Two paint hoses and a sensor junction block need a home on the cage of our spray hood. Two upright aluminium tubes, 22.2 mm outside, stand 290 mm apart. You may weld to their front. Take x from midway between them, height from the painted wall, and depth forward from the tubes' front.

- Hoses: they come straight forward at x = 0, at heights of 343 and 377 mm. Clip both 50 mm forward. Each P-clip sits on a 10 mm spacer; its seat is 7.3 mm from the hose's centre and its M5 screw 13 mm below the hose.
- Junction block: 78 × 28 mm, centred at x 66, height 298, with M4 screws at (34, 290) and (98, 306).

A hose may tug sideways with 100 N. Wet paint, solvent and rain are normal. One per machine, 12 a year.

The block wants a surface facing forward and the clips want one facing sideways. One sheet with a single fold gives both: 4.76 mm aluminium 5052-H32, laser-cut, folded and tapped, which bends and welds well.

The rail is 300 mm long, so it passes each tube's centre by 5 mm and leaves an edge to weld along. It is 40 mm high, enough for the 28 mm block.

Left of the middle it rises in a tapered upright to a wing, folded forward by 90°. The wing's face stands at x = −17.3 mm. Spacer and clip add 10 + 7.3 mm, so the hoses run straight from their fittings.

The wing is 64 mm high, to take both clips, and ends 8 mm beyond their screws. A tug of 100 N at 45 mm from the rail's face gives 4,500 / 242 = 19 MPa at the fold.

The model, in OpenSCAD:

```openscad
// Hose rail.

$fn = 96;
EPS = 0.01;

PLATE_5 = 4.76;
TAB_BEND = 8;  // inner radius of tabs that are folded in 4.76 plate
CLIP_BAND = 0.8;
CLIP_LINER = 1.5;
CLIP_REACH = 13;

PAINT_CLIP_D = 10;
GUN_PORT_Z = [343, 377];
RAIL_HALF = 150;
RAIL_Z = [278, 318];
RAIL_UPRIGHT = 40;
WING_Z = [322, 386];
WING_L = 45;
CLIP_SPACER = 10;
SPLITTER_AT = [66, 298];
SPLITTER_BOLTS = [[-32, -8], [32, 8]];

// From a P-clip's seat to the middle of what it holds.
function clip_height(d) = d / 2 + CLIP_LINER + CLIP_BAND;

WING_X = -clip_height(PAINT_CLIP_D) - CLIP_SPACER - PLATE_5 - TAB_BEND;
WING_MIDDLE = (WING_Z[0] + WING_Z[1]) / 2;
WING_BOLTS = [for (z = GUN_PORT_Z) [WING_MIDDLE - z + CLIP_REACH, WING_L - 8]];
RAIL_BOLTS = [for (p = SPLITTER_BOLTS) SPLITTER_AT + p];

module holes(points, d, low, high) {
    for (p = points)
        translate([p[0], p[1], low - EPS])
            cylinder(d = d, h = high - low + 2 * EPS);
}

// The root of the wing: x runs down the rail's height, y out of the plate's edge.
module wing_root() {
    translate([WING_X, WING_MIDDLE, 0])
        rotate([0, 0, -90])
            children();
}

// The inner face of a tab that leaves a plate along the root's y and is folded toward its z.
module tab_face() {
    translate([0, TAB_BEND, PLATE_5 + TAB_BEND])
        rotate([90, 0, 0])
            children();
}

// The tab seen square to its face, from the underside of the plate to its rounded end.
module tab_outline(width, length, r = 4) {
    low = -PLATE_5 - TAB_BEND - EPS;
    hull() {
        translate([-width / 2, low])
            square([width, length - r - low]);
        for (x = [-1, 1])
            translate([x * (width / 2 - r), length - r])
                circle(r);
    }
}

// The tab seen along the fold.
module tab_profile(length) {
    outer = PLATE_5 + TAB_BEND;
    steps = 24;
    polygon(concat(
        [[-EPS, 0]],
        [for (i = [0:steps]) let (a = -90 + 90 * i / steps) [outer * cos(a), outer + outer * sin(a)]],
        [[outer, outer + length + EPS], [TAB_BEND, outer + length + EPS]],
        [for (i = [0:steps]) let (a = -90 * i / steps) [TAB_BEND * cos(a), outer + TAB_BEND * sin(a)]],
        [[-EPS, PLATE_5]]
    ));
}

module folded_tab(width, length) {
    intersection() {
        rotate([90, 0, 90])
            linear_extrude(width + 2 * EPS, center = true)
                tab_profile(length);
        tab_face()
            translate([0, 0, -PLATE_5 - EPS])
                linear_extrude(PLATE_5 + TAB_BEND + 3 * EPS)
                    tab_outline(width, length);
    }
}

module rail_outline(r = 2) {
    low = RAIL_Z[0];
    high = RAIL_Z[1];
    back = WING_X - RAIL_UPRIGHT;
    offset(r = r) offset(r = -2 * r) offset(delta = r)
        polygon([
            [-RAIL_HALF, low], [RAIL_HALF, low], [RAIL_HALF, high], [WING_X, high],
            [WING_X, WING_Z[1]], [WING_X - RAIL_UPRIGHT / 2, WING_Z[1]],
            [back, high], [-RAIL_HALF, high]
        ]);
    // the corner at the wing's end stays square
    translate([WING_X - 2 * r, WING_Z[1] - 2 * r])
        square(2 * r);
}

// y is the height over the wall, z the depth forward from the tubes' front
module hose_rail() {
    difference() {
        union() {
            linear_extrude(PLATE_5)
                rail_outline();
            wing_root()
                folded_tab(WING_Z[1] - WING_Z[0], WING_L);
        }
        wing_root()
            tab_face()
                holes(WING_BOLTS, 5, -PLATE_5, 0);
        holes(RAIL_BOLTS, 4, 0, PLATE_5);
    }
}

hose_rail();
```
